A toy robot's white, domed eye needs a dark pupil that a child pushes in by hand and that stays in when picked at. Measured from the seat in the eye, the round recess is 9.2 mm wide; it is 1.4 mm deep on one side and runs out to nothing on the other, where the dome falls away. A hole in its middle runs 2.8 mm further down to the eye's open back and has crush ribs for a 4.2 mm peg. Nothing may stick out at the back, where the eye turns in its housing. There is free space in front. Indoor use, for children from eight; 50,000 a year.

Black ABS gives the contrast without paint and is springy enough for a push fit. The head is 9 mm across, which leaves an even 0.1 mm gap round the recess, but for a flat at the gate. It rises 3.1 mm in a shallow dome, so it stands proud of the white and is seen from the side. A fingernail can reach its edge where the recess runs out, so the peg has to hold it.

The peg is 4.2 mm across, straight so that it grips over its length, with a 0.3 mm lead-in. At 2.8 mm long it ends flush with the eye's back.

A solid peg under a solid head would be thick enough to pull a sink mark into the dome. I core it from below with a 2 mm hole that runs 1.7 mm up into the head. That leaves 1.1 mm of wall in the peg and 1.4 mm under the crown, but with the hole alone the head round it would still be solid and up to 3 mm thick, and the dome could sink there. So the head has a groove round the peg, open at the seat, 6.6 mm across its outside and 1.5 mm deep; that leaves 1.2 mm of wall at the rim and 1.2 to 1.4 mm above the groove. A hole that ran only 1.1 mm up would leave 2 mm under the crown, which would then be the thickest spot and could sink in its turn. The mould parts at the seat, and the gate is on the head's rim there. The recess leaves the gate's stub less than 0.1 mm of room, so the rim has a flat at the gate, 0.3 mm deep. It leaves 0.9 mm of wall outside the groove, and ends in the bevel below the dome, which stays round.

CAD program (FreeCAD, mm):

```python
"""Pupil."""

import math
import FreeCAD as App
import Part
from FreeCAD import Vector

DRAFT, FINE_DRAFT = 1.0, 0.6
LEAD = 0.3                      # lead-in chamfer
PUPIL_D = 9
PUPIL_SEAT = 2.8
PUPIL_H = 3.1
PUPIL_PEG_D = 4.2
PUPIL_GROOVE_D, PUPIL_GROOVE_H = 6.6, 1.5
PUPIL_FLAT = 0.3                # room for the gate's stub


def taper(length, angle=FINE_DRAFT):
    """What draft takes off a diameter over a length."""
    return 2 * abs(length) * math.tan(math.radians(angle))


def boss(at, d, z0, z1, angle=DRAFT, lead=0):
    """A drafted round boss, d across at z0, with a lead-in at its tip."""
    base, length = Vector(*at, z0), abs(z1 - z0) - lead
    axis = Vector(0, 0, 1 if z1 > z0 else -1)
    tip = d - taper(length, angle)
    if angle:
        shape = Part.makeCone(d / 2, tip / 2, length, base, axis)
    else:
        shape = Part.makeCylinder(d / 2, length, base, axis)
    if lead:
        shape = shape.fuse(Part.makeCone(tip / 2, tip / 2 - lead / 2, lead, base + axis * length, axis))
    return shape


def pin(at, d, z0, z1, lead=0):
    """A straight pin or hole."""
    return boss(at, d, z0, z1, 0, lead)


top = Vector(0, 0, PUPIL_H)
shoulder = Vector(PUPIL_D / 2 - 0.45, 0, PUPIL_H - 0.6)
outline = Part.makePolygon([top, Vector(0, 0, 0), Vector(PUPIL_D / 2, 0, 0), Vector(PUPIL_D / 2 - 0.05, 0, PUPIL_H - 1.1), shoulder])
# the dome is level at the axis
drop = top.z - shoulder.z
dome_r = (shoulder.x ** 2 + drop ** 2) / (2 * drop)
half = math.asin(shoulder.x / dome_r) / 2
middle = Vector(dome_r * math.sin(half), 0, PUPIL_H - dome_r * (1 - math.cos(half)))
dome = Part.Arc(shoulder, middle, top).toShape()
pupil = Part.Face(Part.Wire(outline.Edges + [dome])).revolve(Vector(0, 0, 0), Vector(0, 0, 1), 360)

# the groove thins the head round the peg, which stands on its floor
pupil = pupil.cut(boss((0, 0), PUPIL_GROOVE_D, 0, PUPIL_GROOVE_H))
pupil = pupil.fuse(pin((0, 0), PUPIL_PEG_D, PUPIL_GROOVE_H, -PUPIL_SEAT, lead=LEAD)).removeSplitter()
pupil = pupil.cut(boss((0, 0), PUPIL_PEG_D - 2.2, -PUPIL_SEAT, PUPIL_H - 1.4))

# drafted flat on the rim, at the gate
flat = PUPIL_D / 2 - PUPIL_FLAT
points = [(flat, 0), (PUPIL_D, 0), (PUPIL_D, PUPIL_H), (flat - taper(PUPIL_H, DRAFT) / 2, PUPIL_H), (flat, 0)]
profile = Part.Face(Part.makePolygon([Vector(x, -PUPIL_D / 2, z) for x, z in points]))
pupil = pupil.cut(profile.extrude(Vector(0, PUPIL_D, 0)))

result = pupil.removeSplitter()
Part.show(result)
```
